- Job: upright side plate in the middle length of a box beam, in the frame of a 40 t transfer vehicle.
- Above and below: deck plate and floor plate, 188 mm apart.
- Ends: further webs continue the beam from 1350 mm each side of the middle.
- Crossing it: pipes of 48.3 mm diameter at 75, 765 and 1005 mm each side of the middle, axes 143 mm above the lower edge.
- At ±765 mm, 103 mm above the lower edge, a 9.5 mm peg keeps a battery socket upright.
- Load: up to 40 kN of vertical shear. Bending is greatest at the middle.
- Four webs stand side by side; any web should fit any place.
- Indoors, painted with the frame.
- 48 a year.

The plate has to carry shear past the pipe holes, so those set its thickness. Where a pipe hole and a peg hole lie one above the other, 188 - 49.3 - 10 = 128.7 mm of depth is left. With 10 mm of S355 the mean shear stress is 40,000 / 1,287 = 31 MPa, which leaves ample room for welds and local loads.

Laser cutting makes the outline and all eight holes in one go. The pipe holes are 49.3 mm, 1 mm over the pipe, so that a pipe can be threaded through two webs before welding. The peg holes are 10 mm.

The pattern is symmetrical about the middle. One part therefore serves all four places, with no left or right hand; the peg holes are simply unused in the inner webs. The plate is one 2700 mm length, so the joints stay away from the middle, where bending is greatest.

The model, in FreeCAD:

```python
"""Middle web."""

import FreeCAD as App
import Part
from FreeCAD import Vector

DECK_H = 250
DECK_T = 20
UNDER = DECK_H - DECK_T
STATIONS = (300, 1230, 1830)  # wheel stations, each way from the middle
BAY_X = (STATIONS[0] + STATIONS[1]) / 2
PLATE_T = 10
CLEARANCE = 30
FLOOR_T = 12
FLOOR_Z = CLEARANCE + FLOOR_T
WEB_H = UNDER - FLOOR_Z
SPLICE_X = 1350
SLEEVE_D = 48.3
SLEEVE_Z = 185
SLEEVE_PLAY = 1
LOOM_X, CORNER_LOOM_X = 225, 2105  # where looms cross the beams: from each station, and at the ends
SLEEVE_XS = (*(x - LOOM_X for x in STATIONS), BAY_X, CORNER_LOOM_X)
DOCK_PEG_AT = 40
DOCK_PEG = (10, 11)


def web(start, end, *pegs):
    """The part of a beam's web between two places along the vehicle, with holes for the pegs of battery sockets."""
    plate = Part.makeBox(end - start, WEB_H, PLATE_T, Vector(start, 0, -PLATE_T / 2))
    holes = []
    for x in [way * x for x in SLEEVE_XS for way in (-1, 1) if start < way * x < end]:
        at = Vector(x, SLEEVE_Z + SLEEVE_PLAY / 2 - FLOOR_Z, -PLATE_T)
        holes.append(Part.makeCylinder((SLEEVE_D + SLEEVE_PLAY) / 2, 2 * PLATE_T, at))
    for x in pegs:
        at = Vector(x, SLEEVE_Z - DOCK_PEG_AT - FLOOR_Z, -PLATE_T)
        holes.append(Part.makeCylinder(DOCK_PEG[0] / 2, 2 * PLATE_T, at))
    return plate.cut(holes)


result = web(-SPLICE_X, SPLICE_X, -BAY_X, BAY_X)
Part.show(result)
```
